- A rib 370 mm out in a UAV's wing, where the tube that joins wing and fuselage ends. One per wing, 24 a year.
- Datum: hinge line (forward) and skin seam plane (up).
- Skins, 1 mm thick: leading edge 231 forward, top 28 up, flat underside 8 down. A glass tape reaches 9 back inside the nose.
- Joiner socket: 27 mm tube at 130 forward, 10 up. At 4 g it presses down with 1.3 kN, shared with blocks on the spar beside it.
- Spar at 110 forward: web 6 thick, caps 14.4 × 2, from about 7 down to 24 up.
- Rear web: 9 to 12 forward, with a slot 8.2 high.
- Two stringers, 3 × 6, under the upper skin.
- Servo leads and an air hose pass through.

The socket's push decides the thickness. If this rib took all of it, 6 mm of plywood would bear 1,300 / (27 × 6) = 8 MPa, which is acceptable, so I don't go thinner here. That is bearing only: half of the push would also have to cross the 3 mm strips above and below the hole to reach the spar, at 650 / (2 × 3 × 6) = 18 MPa in shear, and birch plywood fails at about 10. The rib can therefore take about half of the push at most, and the blocks beside it must not be left out. Laser cutting gives all the slots in one pass, and they locate the skeleton while it is glued.

The socket's hole is 27.2 mm and leaves only about 3 mm of wood above and below. I therefore keep the rib solid from 96 to 152 mm forward, round spar and socket. Openings before and behind that save weight and pass the leads and hose, with a rim of about 4 mm under the skins.

Rib and spar web are each slotted half-way and slide together. A tongue 8 mm high enters the rear web. The nose is cut off 10 mm behind the leading edge to clear the tape, and wood is left round each stringer's notch.

CAD program (CadQuery, mm):

```python
"""Wing rib 3, drawn flat: the sketch's x is forward from the hinge line, its y is up from the skins' seam.

The variable y is the distance out along the wing.
"""

import math
import cadquery as cq

BOND, THIN_BOND = 0.2, 0.09  # epoxy line between the rib and the skins; between the spar and the lower skin
FIT = 0.1  # play a side of a tab in its slot
NOSE_TAPE = 9
ROOT = 97
PANEL_END = 1770
WING_LE = (246, 156)  # root, tip
WING_RISE = (31, 18.5)
WING_NOSE = (72, 36)  # the underside is flat behind this
UNDERSIDE, SHROUD, SHROUD_RISE = 8, 5, 8.7
SKIN = 1
WING_RIBS = [(ROOT, 6), (230, 6), (370, 6), (560, 3), (760, 3), (940, 3), (1130, 3), (1340, 3), (1660, 3)]  # y, thickness
SPAR_X, SPAR_WEB_T, SPAR_END = 110, 6, 1663
SPAR_CAP_T, SPAR_CAP_W = 2, (16, 7)
REAR_WEB_X, REAR_WEB_T = 9, 3
STRINGERS, STRINGER, STRINGER_END = (0.5, 0.87), (3, 6), 1133  # share of the upper skin's curve from the nose
JOINER_AT = (130, 10)
SOCKET_D = 27
LUG_H = 8
LUG_L = 40


def window(xs, ys, thickness):
    """A rectangular block between these limits."""
    return (
        cq.Workplane("XY")
        .center(sum(xs) / 2, sum(ys) / 2)
        .rect(abs(xs[1] - xs[0]), abs(ys[1] - ys[0]))
        .extrude(thickness)
    )


def about(middle, width):
    return middle - width / 2, middle + width / 2


def nose_curve(le, length, depth, inset=0):
    """Control points from the leading edge to where the flank is flat; depth carries the sign."""
    flank = depth - math.copysign(inset, depth)
    return [(le - inset, 0), (le - inset - 0.3, 0.7 * flank), (le - 0.35 * length - 0.4 * inset, flank), (le - length, flank)]


def along_span(ends, y):
    return ends[0] + (ends[1] - ends[0]) * (y - ROOT) / (PANEL_END - ROOT)


def upper_curve(y, inset=0):
    """Control points of the wing's upper surface, from the leading edge to the shroud."""
    le, rise = along_span(WING_LE, y), along_span(WING_RISE, y)
    chord = le - SHROUD
    return [(le - inset, 0), (le - 0.5 - inset, 0.55 * rise - 0.6 * inset), (le - 0.2 * chord - 0.2 * inset, 1.45 * rise - 1.2 * inset),
            (le - 0.58 * chord, rise - 0.9 * inset), (SHROUD, SHROUD_RISE - 1.02 * inset)]


def lower_curve(y, inset=0):
    return nose_curve(along_span(WING_LE, y), along_span(WING_NOSE, y), -UNDERSIDE, inset)


def on_upper(y, share, inset):
    """The point (forward, up) that lies this share of the way along the upper curve."""
    return cq.Vector(*[sum(math.comb(4, k) * share ** k * (1 - share) ** (4 - k) * p[i] for k, p in enumerate(upper_curve(y, inset))) for i in (0, 1)])


def upper_height(y, x, inset):
    low, high = 0, 1
    for _ in range(30):
        share = (low + high) / 2
        at = on_upper(y, share, inset)
        low, high = (share, high) if at.x > x else (low, share)
    return at.y


def wing_plate(y, inset, thickness):
    upper, lower = upper_curve(y, inset), lower_curve(y, inset)
    return (
        cq.Workplane("XY")
        .bezier(upper)
        .lineTo(SHROUD, lower[-1][1])
        .lineTo(*lower[-1])
        .bezier(lower[::-1])
        .close()
        .extrude(thickness)
    )


FLOOR = SKIN + THIN_BOND - UNDERSIDE  # what lies on the lower skin starts here
INSIDE_ROOT = ROOT + WING_RIBS[0][1] + FIT  # what butts on the root rib starts here


def cap_width(y):
    return SPAR_CAP_W[0] + (SPAR_CAP_W[1] - SPAR_CAP_W[0]) * (y - ROOT) / (SPAR_END - ROOT)


def cap_top(y):
    """The upper spar cap runs straight from the root to the last rib, under the skin."""
    a, b = (min(upper_height(at, x, SKIN + BOND) for x in about(SPAR_X, cap_width(at))) for at in (ROOT, SPAR_END))
    return a + (b - a) * (y - ROOT) / (SPAR_END - ROOT)


def halving(y):
    """Where the slots of spar web and rib meet."""
    return (FLOOR + cap_top(y)) / 2


def stringer_seat(share, y):
    """Where a stringer meets the upper skin in the section at y, and the way out through the skin."""
    middle = (INSIDE_ROOT + STRINGER_END) / 2
    along = on_upper(middle, share - 0.01, SKIN) - on_upper(middle, share + 0.01, SKIN)
    return on_upper(y, share, SKIN + BOND), cq.Vector(-along.y, along.x).normalized()


number = 2

y, thickness = WING_RIBS[number]
out, le = y + thickness, along_span(WING_LE, y)
stringers = [stringer_seat(share, y + thickness / 2) for share in STRINGERS]

lightening = (
    wing_plate(out, 5.5, thickness)
    .intersect(
        window((LUG_L + 4, SPAR_X - 14), (-10, 40), thickness)
        .union(window((SPAR_X + 42, le - 20), (-10, 40), thickness))
    )
    .cut(
        cq.Workplane("XY")
        .pushPoints([at - up * 3 for at, up in stringers])
        .circle(15 / 2)
        .extrude(thickness)
    )
)

notch = about(SPAR_X, cap_width(y) + 2 * FIT)
rib = (
    wing_plate(out, SKIN + BOND, thickness)
    .cut(window((0, REAR_WEB_X + REAR_WEB_T), (-20, 20), thickness))
    .union(window((REAR_WEB_X, REAR_WEB_X + REAR_WEB_T + 1), about(0, LUG_H), thickness))
    .cut(window(notch, (-20, FLOOR + SPAR_CAP_T + FIT), thickness))
    .cut(window(notch, (cap_top(out) - SPAR_CAP_T - FIT, 40), thickness))
    .cut(window(about(SPAR_X, SPAR_WEB_T + 2 * FIT), (-20, halving(y) + FIT), thickness))
)
for at, up in stringers:
    seat = cq.Plane(origin=at, xDir=cq.Vector(up.y, -up.x, 0), normal=(0, 0, 1))
    rib = rib.cut(
        cq.Workplane(seat)
        .rect(STRINGER[0] + 4 * FIT, 2 * (STRINGER[1] + FIT))
        .extrude(thickness)
    )

result = (
    rib
    .cut(cq.Workplane("XY").center(*JOINER_AT).circle(SOCKET_D / 2 + FIT).extrude(thickness))
    .cut(window((le - NOSE_TAPE - 1, le), (-20, 20), thickness))
    .cut(lightening)
)
```
